This case forms the right cheek of a robot's bending wrist. It holds one end of the bend axis and a train of gears. Datum: the wrist's centre, x forward along the tool's axis, y to the left along the bend axis.

- It bolts to the bend housing at y −88 by four M10 at x 100 and 126, z ±58. A 52 mm bore there, 28 mm deep, is centred on x 108; behind it a 54 mm hole runs on to y 12.
- The wrist's journal carries an 80 mm bearing, y −104 to −88, and a seal of 85 × 8 mm outside diameter and width, ending at y −74.
- Three spur gears, up to 64 mm across, turn at x 0, 54 and 108, between y −114 and −130. Their 37 mm bearings sit at y −114 to −107.
- At x 108 a bevel gear's two 42 mm taper bearings start at y −31.
- A cover closes the train at y −130.

The 80 mm bearing bears up to 4 kN. Inside is grease, outside splashes. 1,500 a year.

The bearings of five gears and joints must keep their distances, so one casting holds them all. Ductile iron is stiff and bores cleanly, and sand casting gives the flat, stepped shape at this volume.

The case locates itself by a nose at x 108 that enters the 52 mm bore, and by the 80 mm bearing, which slides onto the wrist's journal and keeps the case from turning about the nose until the screws are tight. The nose runs on to y −31, 57 mm in all, because the taper bearings sit inside it. That leaves 5 mm of wall round them. The four M10 screws bear on 20 mm of iron and clamp far harder than the 4 kN asks.

Gear rooms of 58, 70 and 58 mm are bored 16 mm deep from the cover's side, with the three small bearing seats in the same clamping, which fixes the gears' centre distances. The large bearing, its seal and the tapers are bored from the other side.

Eight M6 threads and two 6 mm dowels hold and place the cover. Behind the train the wall is hollowed to save weight at the wrist.

The model, in build123d:

```python
"""Gear case."""

import math
from collections import namedtuple
from functools import cache
from build123d import *

Y = Vector(0, 1, 0)
Z = Vector(0, 0, 1)


def polar(radius, angle, centre=(0, 0)):
    return centre[0] + radius * math.cos(math.radians(angle)), centre[1] + radius * math.sin(math.radians(angle))


def grid(across, along):
    return [(a, b) for a in across for b in along]


def oblong(a0, a1, b0, b1, *radius):
    return [(a0, b0, *radius), (a1, b0, *radius), (a1, b1, *radius), (a0, b1, *radius)]


def both_sides(corners):
    """A half outline and its mirror image in the first axis."""
    return [*corners, *[(a, -b, *rest) for a, b, *rest in reversed(corners) if b]]


STOCK = 3  # left on a casting's machined faces
DRAFT = 1.5
LEAD = 0.8  # lead-in chamfer of seats and spigots
SLIP = 0.04
PRESS = 0.01
FLOAT = 0.02
PITCH = {3: 0.5, 4: 0.7, 5: 0.8, 6: 1, 8: 1.25, 10: 1.5, 12: 1.75, 16: 2, 20: 2.5}
CLEARANCE = {3: 3.4, 4: 4.5, 5: 5.5, 6: 6.6, 8: 9, 10: 11, 12: 13.5, 16: 17.5, 20: 22}
HEAD = {3: 5.5, 4: 7, 5: 8.5, 6: 10, 8: 13, 10: 16, 12: 18, 16: 24, 20: 30}  # ISO 4762
DRILL_POINT = 140
BALL_BEARINGS = {"6903": (17, 30, 7), "6003": (17, 35, 10), "6805": (25, 37, 7), "6906": (30, 47, 9), "6908": (40, 62, 12), "6010": (50, 80, 16), "6013": (65, 100, 18)}
LARGE_SEAT, STEADY_SEAT = (BALL_BEARINGS[size][1] - PRESS for size in ("6010", "6003"))
TRAIN_SEAT = BALL_BEARINGS["6805"][1] + FLOAT
Taper = namedtuple("Taper", "bore d width cone cup track rib")  # a taper roller bearing: the widths of cone and cup, the small end of the cup's track, the cone's back
BEVEL_BEARING = Taper(25, 42, 12, 12, 9, 33.5, 33)
CUP_RING = (30, 42, 2.5)
BARREL_END = -104
CHEEK_Y = -88
CHEEK_SEAL, CHEEK_BOSS_Y = (65, 85, 8), -74  # pressed home on its own shoulder
TWIST_APEX, NOSE_D = 108, 52  # how far the bevel gear's axis lies ahead of the wrist's centre; the bore for the nose
GEAR_CASE = [(-101, 46, 22), (-56, 78, 30), (-10, 78, 60), (80, 70, 60), (150, 70, 10)]
GEAR_COVER = [(-100, 45, 22), (-56, 77, 30), (-14, 77, 50), (92, 44, 40), (149, 40, 14)]
GEAR_FLOOR = -114
GEAR_SPLIT = -130
CASE_FOOT = -108
CASE_PARTING = -100
GEAR_COVER_SPOTS = both_sides([(-86, 39), (-36, 64), (50, 43), (136, 29)])
COVER_DOWEL, COVER_DOWEL_SPOTS = (6, 16), [(-60, 30), (86, -35)]
GEAR_CASE_SPOTS = grid((100, 126), (-58, 58))
BEVEL_BEARINGS = 2 * BEVEL_BEARING.width + CUP_RING[2]
MITRE_SHOULDER = 31
BEVEL_SEAT, BEVEL_SEAT_DEPTH, BEVEL_RELIEF = BEVEL_BEARING.d - 2 * PRESS, BEVEL_BEARINGS - BEVEL_BEARING.width + BEVEL_BEARING.cup, (39, 6)
Seat = namedtuple("Seat", "name way level d high at boss fit", defaults=((0, 0), 0, False))  # a round face, bore or spigot (boss)
Flat = namedtuple("Flat", "name way level at size high corner angle", defaults=(8, 0))
Holes = namedtuple("Holes", "name way level spots d depth thread tap_depth pitch sink_d sink ream point", defaults=(0, 0, 0, 0, 0, False, DRILL_POINT))


def tapped(name, way, level, spots, m, deep, through=False, pitch=None, sink_d=0, sink=0):
    pitch = pitch or PITCH[m]
    return Holes(name, way, level, spots, round(m - pitch + 0.01, 1), deep + (4 if through else 3) * pitch, m, deep + 2.2 * pitch * through, pitch, sink_d, sink)


def cleared(name, way, level, spots, m, thick, sink=0, sink_d=None):
    """Clearance holes; the heads bear at the level, in counterbores that are sink deep."""
    return Holes(name, way, level, spots, CLEARANCE[m], thick + 1, sink_d=(sink_d or HEAD[m] + 1.5) if sink else 0, sink=sink)


def point(way, level, spot=(0, 0)):
    a, b = spot
    return Vector(level, a, b) if way.X else Vector(a, level, b) if way.Y else Vector(a, b, level)


def place(way, level, spot=(0, 0), turn=0):
    """A location whose z is the way; its x is turned from the first toward the second of the other two axes."""
    return Plane(point(way, level, spot), x_dir=point(way, 0, polar(1, turn)), z_dir=way).location


def across(way, level):
    """A sketch plane whose two coordinates are those of the spots."""
    return Plane.YZ.offset(level) if way.X else Plane.XZ.offset(-level) if way.Y else Plane.XY.offset(level)


def outline(corners, plane=Plane.XY):
    """A face through corners (a, b) or (a, b, radius)."""
    turning = sum(p[0] * q[1] - p[1] * q[0] for p, q in zip(corners, [*corners[1:], corners[0]]))
    with BuildSketch(plane) as sketch:
        Polygon(*[c[:2] for c in (corners if turning > 0 else corners[::-1])], align=None)
        for a, b, radius in (c for c in corners if len(c) == 3):
            fillet(sketch.vertices().sort_by_distance((a, b, 0))[0], radius)
    return sketch.sketch


def prism(corners, way, start, end, taper=0, mode=Mode.ADD):
    """Extrudes an outline from one level to another."""
    extrude(outline(corners, across(way, start)), amount=abs(end - start), dir=point(way, 1 if end > start else -1), taper=taper, mode=mode)


def spun(profile, way=Z, at=(0, 0), mode=Mode.ADD):
    """Revolves a profile of (diameter, level) or (diameter, level, radius) about the axis through a spot."""
    axis, radial = point(way, 1), point(way, 0, (0, -1))
    plane = Plane(point(way, 0, at), x_dir=radial, z_dir=radial.cross(axis))
    revolve(outline([(d / 2, *rest) for d, *rest in profile], plane), Axis(plane.origin, axis), mode=mode)


def cutter(cut):
    """What one machined feature takes away, about z."""
    with BuildPart() as swept:
        if isinstance(cut, Flat):
            prism(oblong(-cut.size[0] / 2, cut.size[0] / 2, -cut.size[1] / 2, cut.size[1] / 2, cut.corner), Z, 0, cut.high)
        elif isinstance(cut, Seat):
            inner = [(cut.boss - 2 * LEAD, cut.high), (cut.boss, cut.high - LEAD)] if cut.fit and cut.boss else [(cut.boss, cut.high)]
            outer = [(cut.d, cut.high - LEAD), (cut.d + 2 * LEAD, cut.high)] if cut.fit and not cut.boss else [(cut.d, cut.high)]
            spun([(cut.boss, 0), (cut.d, 0), *outer, *inner])
        else:
            tip = cut.d / 2 / math.tan(math.radians(cut.point / 2)) * (cut.d <= 25)
            mouth = [(cut.d, -cut.tap_depth), (cut.thread, -cut.tap_depth), (cut.thread, 0)] if cut.thread else [(cut.d, 0)]
            sink = [(cut.sink_d, 0), (cut.sink_d, cut.sink)] if cut.sink else []
            spun([(0, -cut.depth - tip), (cut.d, -cut.depth), *mouth, *sink, (0, cut.sink)])
    return swept.part


def machine(cuts, frame=Location()):
    """Takes machined features out of the piece that is being built; slanted ones have a frame of their own."""
    for kind in ((Seat, Flat), Holes):
        tools = [tool.moved(frame * place(cut.way, cut.level, spot, getattr(cut, "angle", 0))) for cut in cuts if isinstance(cut, kind) for tool in [cutter(cut)] for spot in (cut.spots if kind is Holes else [cut.at])]
        if tools:
            add(tools, mode=Mode.SUBTRACT)


def bevel_seat_cuts(way, mouth, at=(0, 0)):
    """The seat of a bevel gear's two cups, and the room for its rear cone."""
    floor, (d, deep) = mouth - sum(way) * BEVEL_SEAT_DEPTH, BEVEL_RELIEF
    return [Seat("bevel bearing seat", way, floor, BEVEL_SEAT, BEVEL_SEAT_DEPTH, at, fit=True), Seat("cone relief", way, floor - sum(way) * deep, d, deep, at)]


TRAIN_SPOTS = [(0, 0), (TWIST_APEX / 2, 0), (TWIST_APEX, 0)]


@cache
def gear_case_casting():
    with BuildPart() as casting:
        for end in (CHEEK_Y + STOCK, CASE_FOOT - 2):
            prism(both_sides(GEAR_CASE), Y, CASE_PARTING, end, taper=DRAFT)
        prism(both_sides(GEAR_COVER), Y, CASE_FOOT, GEAR_SPLIT - STOCK, taper=DRAFT)
        prism(both_sides([(-88, 39, 14), (-52, 65, 20), (-10, 65, 40), (62, 57, 12)]), Y, CHEEK_Y + STOCK, CASE_PARTING, taper=10, mode=Mode.SUBTRACT)
        spun([(0, CHEEK_Y - 14), (102, CHEEK_Y - 14), (99, CHEEK_BOSS_Y + STOCK), (0, CHEEK_BOSS_Y + STOCK)], Y)
        spun([(0, CHEEK_Y), (NOSE_D + 7, CHEEK_Y), (NOSE_D + 4, STOCK - MITRE_SHOULDER), (0, STOCK - MITRE_SHOULDER)], Y, (TWIST_APEX, 0))
    return casting.part


GEAR_CASE_SCREWS = cleared("case screws", -Y, CASE_FOOT, GEAR_CASE_SPOTS, 10, CHEEK_Y - CASE_FOOT, 4, 19)
GEAR_CASE_CUTS = [
    Seat("cover face", -Y, GEAR_SPLIT, 400, 4, (20, 0)),
    *[Seat("gear room", -Y, GEAR_FLOOR, d, GEAR_FLOOR - GEAR_SPLIT, at) for d, at in zip((58, 70, 58), TRAIN_SPOTS)],
    *[Seat("bearing seat", -Y, GEAR_FLOOR + 7, TRAIN_SEAT, 7, at, fit=True) for at in TRAIN_SPOTS],
    Seat("idler relief", -Y, GEAR_FLOOR + 8, 33, 1, TRAIN_SPOTS[1]),
    Holes("shaft bores", -Y, GEAR_FLOOR + 7, TRAIN_SPOTS[::2], 34, 64),
    GEAR_CASE_SCREWS,
    tapped("cover screws", -Y, GEAR_SPLIT, GEAR_COVER_SPOTS, 6, 12),
    Holes("cover dowels", -Y, GEAR_SPLIT, COVER_DOWEL_SPOTS, COVER_DOWEL[0], 9, ream=True),
    Seat("nose end", Y, -MITRE_SHOULDER, 70, 4, TRAIN_SPOTS[2]),
    Seat("cheek boss", Y, CHEEK_BOSS_Y, 110, 4),
    *[Flat("bolting face", Y, CHEEK_Y, (110, 57 * side), (112, 54), 4) for side in (1, -1)],
    Seat("nose", Y, CHEEK_Y, 114, -MITRE_SHOULDER - CHEEK_Y, TRAIN_SPOTS[2], NOSE_D - 2 * SLIP, True),
    *bevel_seat_cuts(Y, -MITRE_SHOULDER, TRAIN_SPOTS[2]),
    Seat("cheek seal seat", Y, CHEEK_BOSS_Y - CHEEK_SEAL[2], *CHEEK_SEAL[1:], fit=True),
    Seat("cheek bearing seat", Y, BARREL_END, LARGE_SEAT, CHEEK_BOSS_Y - CHEEK_SEAL[2] - BARREL_END, fit=True),
    Seat("cheek bearing relief", Y, BARREL_END - 1, 66, 1),
]

casting = gear_case_casting()
with BuildPart() as case:
    add(casting)
    machine(GEAR_CASE_CUTS)

result = case.part
```
